- Holds the fixed end of a levelling rod above the turret deck of a handling arm.
- Datum: centre of its footprint on the milled deck; x backward, y outward, z up.
- Deck: four M8 threads, 14 mm deep, at ±26, ±24, and two 8 mm dowels at (0, ±24). A lid begins 45 mm inboard.
- Rod pin: axis along y at x = -58, z = 283. It seats against a face at y = 14, with a 17 mm shank 8 mm deep, then M12 x 18.
- The rod's 24 mm wide eye is centred 14 mm outside that face. The rod swings from 40 degrees behind plumb to 85 ahead.
- When the rod leans back, a moving arm passes 43 mm from the pin's axis.
- Load along the rod: under 1 kN in work; rarely 7.5 kN leaning back, or 7 kN pointing forward, when a stop is hit.
- Oil mist. 300 a year.

The worst load is 7 kN nearly level, 283 mm above the deck: about 2 kN m at the foot. A tall, narrow bracket with a boss, a foot and a light web suits a sand casting, and ductile iron tolerates the rare blow.

The blade is 24 mm thick and about 69 mm wide near the foot. Pockets on both sides leave an 8 mm web between two flanges, where the bending is carried. Just above the foot 7 kN x 245 mm gives about 100 MPa. The rod runs 28 mm outside the blade's middle, and this twist of 7 kN x 28 mm, about 0.2 kN m, brings the peak to some 150 to 200 MPa. Common ductile iron yields at 250 MPa or more.

The foot is 78 x 68 x 18 mm. If it tips on its edge, the two far M8 screws pull about 15 kN each, which strength class 12.9 holds. The dowels fix the pin's position.

The pin's boss has a radius of 25 mm, inside the passing arm's 43. It is 36 mm deep, so the M12 hole stays blind. The blade is parted in its middle and needs no core.

CAD program (CadQuery, mm):

```python
"""Rod post, in the whole arm's coordinates: the centre of its footprint lies at (103, 82, 252)."""

import math
import cadquery as cq

PITCH = {3: 0.5, 4: 0.7, 5: 0.8, 6: 1, 8: 1.25, 10: 1.5, 12: 1.75, 14: 2}
CLEAR = {3: 3.4, 4: 4.5, 5: 5.5, 6: 6.6, 8: 9, 10: 11}
LEAD = 0.8
STOCK = 3  # on the machined faces of castings
DRAFT = 1.5
DRILL_POINT = 140


def corners(x, y, at=(0, 0)):
    return [(at[0] + a * x, at[1] + b * y) for a, b in ((1, 1), (-1, 1), (-1, -1), (1, -1))]


SHOULDER = (-150, 450)
REAR_CRANK = (195, 85)
ROD_Y = 110
DECK = 252
POST_AT, POST_FOOT, POST_FOOT_T = (103, 82), (78, 68), 18
POST_SPOTS = corners(26, 24, POST_AT)
POST_DOWELS = [(POST_AT[0], POST_AT[1] + k * 24) for k in (-1, 1)]
EYE_BEARING = (17, 40, 16)  # 4203, two rows, sealed on both sides; it bears 9.5 kN at rest, and a stop that is hit asks 7.5
PIN_PILOT = 8
PIN_THREAD = (12, 18)
PIN_SPACER = 6
PIN_STAND = PIN_SPACER + EYE_BEARING[2] / 2  # from a boss's face to the rod's middle
INNER_FACE = ROD_Y - PIN_STAND

POST_PIN = (SHOULDER[0] + REAR_CRANK[0], SHOULDER[1] + REAR_CRANK[1])
POST_T, POST_BOSS = 24, (25, 36)
POST_OUTLINE = [(68, DECK + 8), (138, DECK + 8), (132, 380, 300), (78, 534), (64, 552), (30, 534), (25, 514), (66, 400, 300)]
POST_POCKET = [(86, 290, 8), (122, 290, 8), (116, 380, 250), (73, 498, 6), (50, 498, 6), (84, 400, 250)]


def outline(points):
    """A closed outline through (x, y) or (x, y, corner radius)."""
    wire = cq.Wire.makePolygon([cq.Vector(p[0], p[1], 0) for p in points], close=True)
    for x, y, r in (p for p in points if len(p) > 2):
        spot = cq.Vector(x, y, 0)
        corner = min(wire.Vertices(), key=lambda v: (v.Center() - spot).Length)
        wire = wire.fillet2D(r, [corner])
    return wire


def drafted(wire, height, origin, draft=DRAFT):
    """A prism that stands on an XZ plane and narrows towards -y; a negative draft widens it."""
    end = wire.offset2D(-height * math.tan(math.radians(draft)), "intersection")[0]
    solid = cq.Solid.makeLoft([wire, end.moved(cq.Location(cq.Vector(0, 0, height)))])
    return cq.Workplane(obj=solid.moved(cq.Plane.named("XZ", origin).location))


# web, with a pocket on both sides that widens from its floor
middle = (0, POST_AT[1], 0)
pocket = (
    drafted(outline(POST_POCKET), POST_T / 2, (0, POST_AT[1] - 4, 0), draft=-7)
    .faces(">Y").edges().fillet(3)
)
web = (
    drafted(outline(POST_OUTLINE), POST_T / 2, middle)
    .cut(pocket)
    .mirror("XZ", middle, union=True)
)

# round drafted boss that is widest at the parting face
slope = math.tan(math.radians(DRAFT))
up = INNER_FACE - POST_AT[1]
down = POST_BOSS[1] - up
boss = (
    cq.Workplane("XY", origin=(POST_PIN[0], POST_AT[1], POST_PIN[1]))
    .polyline([
        (0, -down),
        (POST_BOSS[0] - down * slope, -down),
        (POST_BOSS[0], 0),
        (POST_BOSS[0] - up * slope, up),
        (0, up),
    ])
    .close()
    .revolve(360, (0, 0, 0), (0, 1, 0))
    .faces("<Y").edges().fillet(3)
)

# foot, with stock above and below
foot_section = outline([(x, y, 2) for x, y in corners(POST_FOOT[0] / 2, POST_FOOT_T / 2 + STOCK)])
foot = (
    drafted(foot_section, POST_FOOT[1] / 2, (POST_AT[0], POST_AT[1], DECK + POST_FOOT_T / 2))
    .mirror("XZ", middle, union=True)
)

# the web's root on the foot is rounded
foot_top = DECK + POST_FOOT_T + STOCK
post = (
    web.union(boss)
    .union(foot)
    .edges(cq.selectors.BoxSelector(
        (67, POST_AT[1] - POST_T / 2 - 1, foot_top - 1),
        (138, POST_AT[1] + POST_T / 2 + 1, foot_top + 1),
        boundingbox=True,
    ))
    .fillet(2)
)

# machined faces of the foot
post = post.cut(
    cq.Workplane("XY", origin=(*POST_AT, DECK)).rect(400, 400).extrude(-40)
)
for side in (-1, 1):
    post = post.cut(
        cq.Workplane("XY", origin=(POST_AT[0], POST_AT[1] + side * (POST_T / 2 + 22), DECK + POST_FOOT_T))
        .rect(100, 40)
        .extrude(10)
    )

# screws and dowels
deck = cq.Workplane("XY", origin=(0, 0, DECK))
post = post.cut(deck.pushPoints(POST_SPOTS).circle(CLEAR[8] / 2).extrude(POST_FOOT_T + 1))
post = post.cut(deck.pushPoints(POST_DOWELS).circle(8 / 2).extrude(POST_FOOT_T + 1))

# pin socket: a pilot bore and a thread with its core
pilot = EYE_BEARING[0] / 2
thread = PIN_THREAD[0] / 2
thread_depth = PIN_PILOT + PIN_THREAD[1] + 3
core = round(PIN_THREAD[0] - PITCH[PIN_THREAD[0]] + 0.01, 1) / 2
core_depth = 32
socket = (
    cq.Workplane("XY", origin=(POST_PIN[0], INNER_FACE, POST_PIN[1]))
    .polyline([
        (0, 0),
        (pilot + LEAD, 0),
        (pilot, -LEAD),
        (pilot, -PIN_PILOT - 0.5),
        (thread, -PIN_PILOT - 0.5),
        (thread, -thread_depth),
        (core, -thread_depth),
        (core, -core_depth),
        (0, -core_depth - core / math.tan(math.radians(DRILL_POINT / 2))),
    ])
    .close()
    .revolve(360, (0, 0, 0), (0, 1, 0))
)

result = post.cut(socket)
```
